A slit mask lies across a telescope's beam on a table that turns a few degrees. This part carries the table's bearing above a fixed floor and lets the beam through.

Datum: floor, beam axis.

- Beam: 190 mm clear.
- Bearing: crossed-roller ring, 215 mm bore, 295 mm outside, 22 mm high, with its lower face at 113.4 mm. Everything beyond radius 127.5 mm turns.
- The inner ring is fixed by six M5 × 30 screws from above, on radius 116 mm; they reach 13.5 mm below the ring.
- Floor: four M8 threads and two 8 mm dowels, all on radius 135.5 mm. Counter-clockwise from above, the threads are at 20°, 110°, 200° and 290°, the dowels at 42° and 222°.
- A stop bracket stands 150.5 mm from the axis, at 270°.
- Load: up to 400 N sideways, 153 mm above the floor, when a mask is pushed against its stops.
- One a year.

The beam sets the inside and the bearing sets the outside, so the post is a short, thick tube. Turning from 6061-T6 tube makes the bore, seat and spigot true to one axis.

The bore is 200 mm. The column's outside diameter is 245 mm, which supports the fixed inner ring but stops 5 mm short of the turning one. A wider seat would rub. An 8 mm high spigot centres the ring in its 215 mm bore.

400 N at 153 mm gives 61 N m. On this section that is below 0.1 MPa, so the wall is set by the six M5 threads, which are 20 mm deep, and not by strength.

The foot is 15 mm thick and 295 mm across, and clears the stop bracket by 3 mm. Its M8 holes are 9 mm, while the dowel at 42° has a hole reamed to 8.03 mm and the one at 222° a slot, 8.03 mm wide and 10 mm long, along the line through both dowels. So the dowels place the post and the screws only hold it. Two round holes would ask too much: an m6 dowel can be 8.015 mm, so the 271 mm between the dowels would have to agree in post and floor within 0.015 mm, and parts drilled separately might not go together. The slot gives the second dowel almost 1 mm either way.

CAD program (FreeCAD, mm):

```python
"""Mask post."""

import math
import FreeCAD as App
import Part
from FreeCAD import Vector

T_THICK = 25.4
CLEAR = {2.5: 2.9, 3: 3.4, 4: 4.5, 5: 5.5, 6: 6.6, 8: 9, 10: 11, 12: 13.5, 16: 17.5, 20: 22}


def polar(r, angle, at=(0, 0)):
    return (at[0] + r * math.cos(math.radians(angle)), at[1] + r * math.sin(math.radians(angle)))


def circle(r, count, start=0, at=(0, 0)):
    return [polar(r, start + 360 * k / count, at) for k in range(count)]


def bore(piece, spots, d, z0, z1):
    return piece.cut([Part.makeCylinder(d / 2, z1 - z0, Vector(x, y, z0)) for x, y in spots])


def locating_holes(piece, spots, d, t, length):
    """For two dowels: a reamed hole, and a radial slot that takes up any error in their pitch."""
    piece = bore(piece, spots[:1], d, 0, t)
    a, b = (length - d) / 2, d / 2
    wire = Part.Wire([
        Part.LineSegment(Vector(-a, -b, 0), Vector(a, -b, 0)).toShape(),
        Part.Arc(Vector(a, -b, 0), Vector(a + b, 0, 0), Vector(a, b, 0)).toShape(),
        Part.LineSegment(Vector(a, b, 0), Vector(-a, b, 0)).toShape(),
        Part.Arc(Vector(-a, b, 0), Vector(-a - b, 0, 0), Vector(-a, -b, 0)).toShape(),
    ])
    slot = Part.Face(wire).extrude(Vector(0, 0, t))
    x, y = spots[1]
    slot.Placement = App.Placement(Vector(x, y, 0), App.Rotation(Vector(0, 0, 1), math.degrees(math.atan2(y, x))))
    return piece.cut(slot)


def section(points):
    """Half the section of a round piece, as (radius, z); a third number chamfers that corner."""
    corners = []
    for before, p, after in zip(points[-1:] + points[:-1], points, points[1:] + points[:1]):
        here = Vector(p[0], 0, p[1])
        if len(p) == 3:
            corners += [here + (Vector(q[0], 0, q[1]) - here).normalize() * p[2] for q in (before, after)]
        else:
            corners.append(here)
    return Part.Face(Part.makePolygon(corners + corners[:1]))


WHEEL_T = T_THICK
WHEEL_LIP = 6
STAGE_RING = (215, 295)
ROLLER_H = 22
ROLLER_DROP = ROLLER_H + WHEEL_LIP - WHEEL_T


def roller_screws(ring):
    return circle(ring[0] / 2 + 8.5, 6)


def post_screws(ring):
    return circle(ring[0] / 2 + 28, 4, 20)


def post_dowels(ring):
    return circle(ring[0] / 2 + 28, 2, 42)


STAGE_H = 116
ring = STAGE_RING
wheel_h = STAGE_H

r, seat = ring[0] / 2, wheel_h - ROLLER_DROP
profile = section([(r - 7.5, 0), (r + 40, 0, 0.5), (r + 40, 15, 0.5), (r + 15, 15), (r + 15, seat, 0.5), (r - 0.01, seat), (r - 0.01, seat + 8, 0.5), (r - 7.5, seat + 8)])
piece = profile.revolve(Vector(0, 0, 0), Vector(0, 0, 1), 360)
piece = bore(piece, post_screws(ring), CLEAR[8], 0, 15)
piece = locating_holes(piece, post_dowels(ring), 8.03, 15, 10)
piece = bore(piece, roller_screws(ring), 5, seat - 20, seat)

result = piece
Part.show(result)
```
